Places are given as distance ahead of the drive axle / height above the floor.

- One of two side arms of a robot's front module, which tips up 25 degrees for brush changes and passes bumps to the chassis.
- Pivot at 230/188.5: a knurled hinge shaft, 14 across, pressed into the arm.
- Fixed 8 mm pin at 285/182: it must end the tipping at 25 degrees, and carry nothing at rest.
- Fixed block with an upright front face at 228, from 90 to 106 high: it takes the push at rest.
- To be welded on: a 20 mm square beam centred at 468/85; under it the bumper's 3 mm angle, from 19 to 75 high, and from 4 mm behind the cover's wall back to 462; and a flat bar on a level top edge at 198 high, from 254 to 280.
- A cover's front wall, inner face at 495/20 and 481/101.
- Below: a raised brush, its top 85 high, between 250 and 400.
- Bump: up to 1.5 kN backward on one arm, 29 high.
- Wet. 400 a year.

All the places lie in one plane, so the arm is a flat plate: 4 mm S235, laser-cut, with only the pivot's seat reamed, to 13.95 for the press fit. Bare, it would rust in the wet, so it is powder-coated after welding, with that seat masked.

The bump acts 159.5 below the pivot. A heel meets the block about 90 below it, so the heel takes 1.5 × 159.5/90.5 = 2.6 kN and the pivot only 1.1 kN. Without the heel, the bump would simply swing the arm.

From the nose, 5 mm behind the cover's wall, the arm rises over the brush. Its underside runs from 102 to 122 high and dips to 90 at the heel, so it stays clear of the raised brush at 85. The narrowest place is above the brush's front edge, about 38 mm deep. There the bump makes 135 N m, and with the thrust about 150 MPa, two thirds of what S235 bears.

The pin runs in a curved slot, 9 wide, about the pivot. It reaches the slot's end at 25 degrees. At rest the slot runs 2 degrees further, so the heel lands first and the slot's end stays off the pin. The slot's sides stay off it too: with 0.07 of powder a face they leave the pin 0.43 a side, and two laser-cut plates hold the distance from pivot to pin only to about 0.2. A slot 8.2 wide would leave 0.03 a side, and the pin could then bind, and carry load at rest. As the wider slot would let the arm tip further, its lower end is drawn in by 0.4 to keep the 25 degrees.

CAD program (build123d, mm):

```python
"""Cover arm. Its heel takes the module's weight and the bumper's push. The pin in its slot only ends the way up, and stands clear of the slot's ends and sides at rest.
The origin lies on the floor under the drive axle; y runs backward, so places ahead of the axle are negative."""

import math
from build123d import *

WALL = 3  # formed covers
COVER_ROWS = [(20, 264, -498, 85), (172, 250, -472, 80), (205, 220, -448, 55)]
BUMPER_Z = 29
PLATE, THIN = 4, 3  # steel sheet, bent with an inside radius of its thickness
HEEL_Y = -228
HEEL_Z = 90
CROSS_H = 25
CROSS_Y = -230
SPINE_Z = 176
SPINE_H = 22
FLIP_Z = SPINE_Z + CROSS_H / 2
FLIP = 25
FLIP_PIN = (-285, 182)
FLIP_PIVOT = (12, 14, 20)
APRON_GAP = 4
APRON_TOP = 72
APRON_REAR = -462
BEAM = 20
PIN_SLOT, SLOT_DRAW = 9, 0.4  # width, with room for powder and for the error between pivot and pin; the lower end is drawn in by so much, to keep the 25 degrees


def facing(origin, way):
    """The plane through a point that looks along a way, with its y upward."""
    return Plane(origin, x_dir=Vector(0, 0, 1).cross(Vector(way)), z_dir=way)


def on_cover(side, turn, z, along=0):
    """The plane on the cover's wall: turn is 0 on its side and 90 on its front; along is the y on its side and the x on its front."""
    way = Vector(side * math.cos(math.radians(turn)), -math.sin(math.radians(turn)), 0)
    low, high = (Vector(side * (half - r), front + r, level) + way * r for level, half, front, r in COVER_ROWS[:2])
    point, level_way = low + (high - low) * ((z - low.Z) / (high.Z - low.Z)), Vector(0, 0, 1).cross(way)
    if turn in (0, 90):
        point = Vector(point.X, along, z) if turn == 0 else Vector(along, point.Y, z)
    return facing(point, level_way.cross(high - low))


BUMPER = on_cover(1, 90, BUMPER_Z)
PIVOT_SEATS = [d - 0.05 for d in FLIP_PIVOT[:2]]


def behind_cover(depth, z):
    """A place so far behind the outside of the cover's front wall: y and z."""
    return (on_cover(1, 90, z).origin.Y + depth / -BUMPER.z_dir.Y, z)


top, pin, clear = SPINE_Z + SPINE_H, Vector(FLIP_PIN) - Vector(CROSS_Y, FLIP_Z), 2
nose = [behind_cover(WALL + APRON_GAP + 1, z) for z in (APRON_TOP + THIN + BEAM + 6, COVER_ROWS[0][0])]
heel = [(HEEL_Y - 24, HEEL_Z), (HEEL_Y, HEEL_Z), (HEEL_Y, HEEL_Z + 20), (HEEL_Y - 6, HEEL_Z + 30), (HEEL_Y - 6, FLIP_Z - 10)]
with BuildPart() as arm:
    with BuildSketch(Plane.YZ) as side:
        Polygon((CROSS_Y, top), (-304, top), *nose, (APRON_REAR, COVER_ROWS[0][0]), (-416, APRON_TOP + 4), (-396, 102), (-296, 122), *heel, (CROSS_Y, FLIP_Z), align=None)
        fillet(side.vertices().filter_by(lambda v: v.X < HEEL_Y - 8), 3)
        with Locations((CROSS_Y, FLIP_Z)):
            Circle(11.5)
            Circle(PIVOT_SEATS[1] / 2, mode=Mode.SUBTRACT)
            with BuildLine(mode=Mode.PRIVATE) as swing:
                CenterArc((0, 0), pin.length, math.degrees(math.atan2(pin.Y, pin.X)) - clear, FLIP + clear - math.degrees(SLOT_DRAW / pin.length))
            SlotArc(swing.edge(), PIN_SLOT, mode=Mode.SUBTRACT)
    extrude(amount=PLATE / 2, both=True)

result = arm.part
```
